A ball screw hangs under a welded steel beam in two bearing supports, and each support needs a seat between itself and the beam's underside: 600 seats a year. The beam's wall is 45 mm above the screw's axis, the support's top 37 mm, and that top must end up square to the rail seats on the beam's front and parallel to the way the rails run. Measured from the support's inner end, its top is 52 mm long and 84 mm wide; four M6 bolts rise through it at 8 and 34 mm, 33 mm either side of the axis, into the beam. Two 6 mm dowels stand up from it at 21 mm, also 33 mm either side. At one end a 15 mm wide belt passes up into the beam, centred at 36 mm, its outer faces 50 mm apart. In work the screw thrusts with up to 1,530 N.

The gap is 8 mm, but a welded beam is never flat enough to bolt a bearing to. So I cut the pad from thicker S235 plate by laser, weld it on, and face it to 8 mm afterwards, set up from the rail seats.

The belt makes it a fork. A slot 54 mm wide, open at the outer end, starts at 22 mm: 2 mm of air beside each run of the belt and 6.5 mm at its inner edge. That leaves two prongs 15 mm wide, which hold the outer bolts. The same fork serves the end without a belt, so there is one part to stock.

The M6 bolts pass through 6.6 mm holes. One dowel gets a reamed 6 mm hole. The other, 66 mm away, gets a slot 6.04 mm wide and 9.04 mm long that points at the first. It stops the support from turning but doesn't fight over the distance. The pad also runs 6 mm past the support's inner end.

CAD program (CadQuery, mm):

```python
"""Screw pad. It lies between a support and the beam; the belt passes through its fork."""

import cadquery as cq


def grid(u, v, about=(0, 0)):
    return [(about[0] + a, about[1] + b) for a in (-u, u) for b in (-v, v)]


CLEARANCE = {3: 3.4, 4: 4.5, 5: 5.5, 6: 6.6, 8: 9, 16: 18}
LEAD_IN = 0.5  # chamfer at every seat, pilot and dowel hole
SLIP = 0.04  # play of a dowel in its slot, added to the slot's width
DOWEL = 6
DOWEL_FLOAT = 3  # where two dowels stand far apart, one of them enters a slot that is so much longer than wide
SERVO_SHAFT_L = 35
PULLEY_L = 28
PULLEY_HUB_L = 8
PULLEY_AT = SERVO_SHAFT_L - PULLEY_L  # motor face to the pulley's hub
BELT_AT = PULLEY_AT + (PULLEY_L + PULLEY_HUB_L) / 2  # motor face to the belt's middle
SCREW_DOWN = 45  # traverse screw under the beam
SCREW_PAD_T, SCREW_PAD_LAND = 8, 6  # welded under the beam, and faced in line with the rail seats
SUPPORT_X = 478
SUPPORT_L = 52
SUPPORT_W = 84
SUPPORT_TOP = SCREW_DOWN - SCREW_PAD_T
SUPPORT_BOLTS, SUPPORT_DOWELS = grid(13, 33, (21, 0)), [(21, -33), (21, 33)]  # the pad has a hole for the first dowel and a slot for the second
POCKET_W = 54
MOTOR_X = 489  # the traverse motor lies in the beam
BELT_SLOT_X, BELT_SLOT_R = MOTOR_X + BELT_AT - 14, 6  # open to the beam's end, where the belt comes out


def mouth(spot):
    """Selects the edges of a dowel's hole or slot on the pad's underside."""
    x, y = spot
    return cq.selectors.BoxSelector(
        (x - DOWEL, y - DOWEL, SUPPORT_TOP - 0.1),
        (x + DOWEL, y + DOWEL, SUPPORT_TOP + 0.1),
        boundingbox=True,
    )


underside = cq.Workplane("XY", origin=(0, 0, SUPPORT_TOP))

pad = cq.Workplane("XY", origin=(-SCREW_PAD_LAND, -SUPPORT_W / 2, SUPPORT_TOP)).box(
    SCREW_PAD_LAND + SUPPORT_L, SUPPORT_W, SCREW_PAD_T, centered=False
)

window = (
    cq.Workplane("XY", origin=(SUPPORT_L, 0, SUPPORT_TOP))
    .box(2 * (SUPPORT_X + SUPPORT_L - BELT_SLOT_X), POCKET_W, SCREW_PAD_T, centered=(True, True, False))
    .edges("|Z")
    .fillet(BELT_SLOT_R)
)
pad = pad.cut(window)

pad = pad.cut(underside.pushPoints(SUPPORT_BOLTS).circle(CLEARANCE[6] / 2).extrude(SCREW_PAD_T))

pad = pad.cut(underside.pushPoints(SUPPORT_DOWELS[:1]).circle(DOWEL / 2).extrude(SCREW_PAD_T))
pad = pad.edges(mouth(SUPPORT_DOWELS[0])).chamfer(LEAD_IN)

# The slot points at the pair's other dowel: its flanks keep the piece from turning, and the dowels' distance is free.
width = DOWEL + SLIP
pad = pad.cut(
    underside.pushPoints(SUPPORT_DOWELS[1:]).slot2D(width + DOWEL_FLOAT, width, 90).extrude(SCREW_PAD_T)
)
pad = pad.edges(mouth(SUPPORT_DOWELS[1])).chamfer(LEAD_IN)

result = pad
```
